Two steel axes in a servo end in its glass-filled nylon cover, and bare nylon won't hold them in place for long. Design one bush for both.

The first axis is a fixed pin of 2.005 mm that pushes sideways with up to 176 N at stall; its tip stands 2.4 mm above the bush's lower face. The second is an arbor of 1.995 mm, turning at up to about 1,200 rpm under 69 N; its tip stands 1.9 mm above that face. The arbor's pinion can rub on the lower face.

The bush goes into the cover from below, into a boss 5.8 mm across, with up to 2.5 mm of depth. The cover is then lowered over both axes at once. Greased. 24,000 a year, two in each servo.

The bush spreads the pin's load over more nylon and gives the arbor a metal bearing. Brass C360 turns fast, runs well on hard steel in grease, and comes off the bar complete.

It is pressed into a seat of 3.56 mm, and is 3.6 mm across and 2.1 mm long. The seat's flared mouth clears the lowest 0.3 mm and the bush's chamfer the top 0.2 mm, so 1.6 mm bears. The nylon then sees 176 / (3.6 x 1.6) = 31 MPa; a bare 2 mm pin over the same length would press with 55 MPa. The boss keeps 1.1 mm of wall round it.

The bore is 2.01 mm and goes right through, since the fixed pin's tip stands out above. Before pressing, that leaves 0.005 mm on the pin and 0.015 mm on the arbor; the seat's squeeze closes the bore by about 0.002 mm, so some 0.003 mm and 0.013 mm remain. The pin is an m6 dowel and may measure 2.008 mm, which leaves nothing in a 2.01 mm bore once it is pressed, and the cover may then stick on the pin. So the bore as drawn must grow: turned to between 2.012 and 2.022 mm, it keeps at least 0.002 mm on the largest pin and at most 0.025 mm on the arbor. A 0.15 mm lead-in at the lower mouth helps two axes find their bushes together. The upper outside edge is chamfered 0.2 mm to enter the cover.

The part in CadQuery (millimetres):

```python
"""Pin bush."""

import cadquery as cq

BORE_LEAD = 0.15
RELIEF_H = 0.2  # chamfer of the upper outside edge
BUSH_D = 3.6
BUSH_L = 2.1
BUSH_BORE = 2.01


def led_in_bore(d, length):
    """The room of a bore from z = 0 up, with a lead-in at its lower mouth."""
    return (
        cq.Workplane("XZ")
        .polyline(
            [
                (0, 0),
                (d / 2 + BORE_LEAD, 0),
                (d / 2, BORE_LEAD),
                (d / 2, length),
                (0, length),
            ]
        )
        .close()
        .revolve(360, (0, 0), (0, 1))
    )


result = (
    cq.Workplane("XY")
    .circle(BUSH_D / 2)
    .extrude(BUSH_L)
    .faces(">Z")
    .edges()
    .chamfer(RELIEF_H)
    .cut(led_in_bore(BUSH_BORE, BUSH_L))
)
```
